- Drives a drone's pusher propeller from a flexible coupling, and hands the thrust to a bearing.
- Datum: the front face of the front bearing; distances run aft.
- Coupling hub: bore 10 mm, from -24 to -8, with a 3 × 3 × 14 key centred at -16. Its M4 set screw bears on the shaft at -15, a quarter turn from the key.
- Two bearings, 12 × 28 × 8, at 0 to 8 and 42 to 50. The front inner ring is 17.1 mm outside; the housing's bore ahead of it is 21 mm.
- Loose sleeves on the shaft fill 8 to 42, between the inner rings, and 50 to 86.
- Propeller hub: bore 12 mm, 86 to 114, with a 4 × 4 × 16 key centred at 100. Behind it come a 2 mm washer and an M10 × 1 lock nut, 11.4 mm high.
- An M4 screw enters the rear end and holds the spinner.
- 9.5 N m, 150 N forward, 2,600 rpm.
- Rain reaches the rear end.
- 30 a year.

Torque enters at one key and leaves at the other, while the thrust pushes forward into the front bearing. A turned shaft in 303 stainless steel suits this: it machines freely and stands the rain.

A collar of 17 mm stands ahead of the front bearing. It presses on the inner ring only and clears the housing. The nut pulls hub, sleeves and inner rings against it, so one stack fixes them all endwise. The coupling hub, ahead of the collar, is held by its set screw.

The smallest section that carries torque is the 10 mm end, cut 1.8 mm deep for its key. On the remaining 8.2 mm core, 9.5 N m gives 88 MPa in shear.

The 12 mm seat ends 2 mm inside the hub, so the nut clamps the hub and not a shoulder. An 8.4 mm relief, 2 mm wide, lets the thread run out. The M4 thread is 10 mm deep. Overall length is 153 mm.

CAD program (build123d, mm):

```python
"""Propeller shaft. A jaw coupling drives its keyed front end, so that the motor bears no thrust and need not be quite in line.

z runs aft along the shaft from the motor plate's rear face; the front face of the front bearing, the brief's datum, is at z = 55.
"""

from build123d import *

PROP_Y = 705
HUB_T = 14
PLATE_Y, PLATE_T = 546, 4  # motor plate
MOTOR_SHAFT = (10, 22)
COUPLING_HUB = 16
COUPLING_GAP = 13
HOUSING = (36, 110, 58, 6)  # tube diameter and length, flange diameter and thickness
BEARING = (12, 28, 8)  # 6001-2RS
BEARING_SPAN, BEARING_END = 34, 5  # between the two, behind the rear one
SHAFT_COLLAR = 17  # between coupling and front bearing
SHAFT_THREAD, SHAFT_TAIL, SHAFT_RELIEF, SHAFT_TAP = 10, 17, (8.4, 2), 10  # M10 x 1; depth of the M4 for the spinner
MOTOR_KEY, HUB_KEY = (3, 14, 1.8), (4, 16, 2.5)  # DIN 6885 A: square, length, depth in the shaft


def outline(*runs):
    """A face bounded by runs of points: one point is a corner, three an arc, more a spline; straight lines join the runs."""
    runs = [[Vector(p) for p in run] for run in runs]
    edges = []
    for run, following in zip(runs, runs[1:] + runs[:1]):
        if len(run) == 3:
            edges.append(Edge.make_three_point_arc(*run))
        elif len(run) > 3:
            edges.append(Edge.make_spline(run, parameters=list(range(len(run)))))
        if (following[0] - run[-1]).length > 1e-6:
            edges.append(Edge.make_line(run[-1], following[0]))
    return Face(Wire(edges))


SHAFT_Y = PLATE_Y + PLATE_T
BEARING_Z = [HOUSING[1] - BEARING_END - 2 * BEARING[2] - BEARING_SPAN, HOUSING[1] - BEARING_END - BEARING[2]]
PROP_AT = PROP_Y - SHAFT_Y
THREAD_Z = (PROP_AT + HUB_T - 2, PROP_AT + HUB_T - 2 + SHAFT_TAIL)
MOTOR_END = MOTOR_SHAFT[1] - PLATE_T
SHAFT_START = MOTOR_END + COUPLING_GAP
COUPLING_Z = (MOTOR_END - COUPLING_HUB, SHAFT_START + COUPLING_HUB)
MOTOR_KEY_Z = (MOTOR_END - COUPLING_HUB / 2, SHAFT_START + COUPLING_HUB / 2)


def turned(*corners):
    """A section (radius, z) to revolve about z."""
    return outline(*([(r, 0, z)] for r, z in corners))


EDGE = 0.5


def key_seat(size, length, z, low, high):
    """The seat of a round-ended key, along z, from y = low to high."""
    with BuildPart() as key:
        with BuildSketch(Plane.XZ.offset(-high)):
            with Locations((0, z)):
                SlotOverall(length, size, rotation=90)
        extrude(amount=high - low)
    return key.part


stub, collar, seat, thread, (relief, wide) = MOTOR_SHAFT[0] / 2, SHAFT_COLLAR / 2, BEARING[0] / 2, SHAFT_THREAD / 2, SHAFT_RELIEF
z0, z1, (t0, t1) = SHAFT_START, COUPLING_Z[1], THREAD_Z
seats = [key_seat(size, length, z, r - deep, r + 1) for (size, length, deep), z, r in ((HUB_KEY, PROP_AT, seat), (MOTOR_KEY, MOTOR_KEY_Z[1], stub))]
with BuildPart() as shaft:
    revolve(turned((0, z0), (stub - EDGE, z0), (stub, z0 + EDGE), (stub, z1), (collar - EDGE, z1), (collar, z1 + EDGE), (collar, BEARING_Z[0]), (seat, BEARING_Z[0]), (seat, t0 - EDGE), (seat - EDGE, t0),
                   (relief / 2, t0), (relief / 2, t0 + wide), (thread, t0 + wide), (thread, t1 - 2 * EDGE), (thread - 2 * EDGE, t1), (2, t1), (2, t1 - SHAFT_TAP), (1.65, t1 - SHAFT_TAP),
                   (1.65, t1 - SHAFT_TAP - 3), (0, t1 - SHAFT_TAP - 3)), Axis.Z)
    add(seats, mode=Mode.SUBTRACT)

result = shaft.part
```
